Spray from the wheels can blow in between a vehicle's body and the equipment pod below it. A cover is wanted for that gap, on each side.
- It fixes to the underside of the body's sill, a steel tube 25 mm wide and 1,160 long.
- A gutter's floor lies 37.8 mm below the sill. Water must still run along it.
- The pod's cover begins 6 mm outside the sill's outer face. Its top lies 26 mm below the sill, over 730 mm of length, centred 110 mm ahead of the sill's middle.
- The cover must reach lower than the pod's top, and must not touch pod or gutter when the body is lowered on.
- It carries no load but a knock from a boot.
- Two a vehicle, 400 a year, outdoors.

The gap is long and narrow and the load is small, so this is a folded angle of 1.2 mm DC01, laser-cut, welded and coated with the body. One bend gives it a 25 mm flange that lies under the full width of the sill, and stiffens the hanging face.

The face is flush with the sill's outer side and drops 35 mm. That puts its edge 9 mm below the pod's top, so spray has no straight way in, and leaves 2.8 mm over the gutter's floor for water. The pod's edge stays 6 mm away.

At 1,100 mm it ends within the sill and runs at least 75 mm past both ends of the pod. The lower edge runs straight through, without slots: over the pod, a slot up to 7 mm below the sill would end 19 mm above the pod's top and let spray straight in.

The part in build123d (millimetres):

```python
"""Skirt."""

import math
from functools import cache
from build123d import *

RAIL_TOP = 410
DECK_T = 2
DECK_TOP = RAIL_TOP + DECK_T
TUBE = 25
SKIN_T = 1.2
SILL_Z = DECK_TOP - TUBE / 2
SKIRT_L = 1100
SKIRT_FOOT = 352


def folded(points, t, plane=Plane.XY, r=None):
    """Section of a folded sheet: one face follows the points, the metal lies to their left, bends have the inside radius r (t if left out)."""
    r, path = r or t, [Vector(p) for p in points]
    ways = [(b - a).normalized() for a, b in zip(path, path[1:])]
    left = [Vector(-w.Y, w.X) for w in ways]
    with BuildSketch(plane) as sketch:
        with BuildLine():
            for off in (0, t):
                here = path[0] + left[0] * off
                for k, corner in enumerate(path[1:-1]):
                    turn = math.atan2(ways[k].cross(ways[k + 1]).Z, ways[k].dot(ways[k + 1]))
                    back = (r + t * (turn > 0)) * math.tan(abs(turn) / 2)
                    start, end = corner - ways[k] * back + left[k] * off, corner + ways[k + 1] * back + left[k + 1] * off
                    Line(here, start)
                    TangentArc(start, end, tangent=ways[k])
                    here = end
                Line(here, path[-1] + left[-1] * off)
            Line(path[0], path[0] + left[0] * t)
            Line(path[-1], path[-1] + left[-1] * t)
        make_face()
    return sketch.sketch


@cache
def make_skirt():
    """Hangs from under the sill; its face lies at y = 0, its top at z = 0."""
    drop = SILL_Z - TUBE / 2 - SKIRT_FOOT
    with BuildPart() as skirt:
        extrude(folded([(0, -drop), (0, 0), (-TUBE, 0)], SKIN_T, Plane.YZ), amount=SKIRT_L / 2, both=True)
    return skirt.part


result = make_skirt()
```
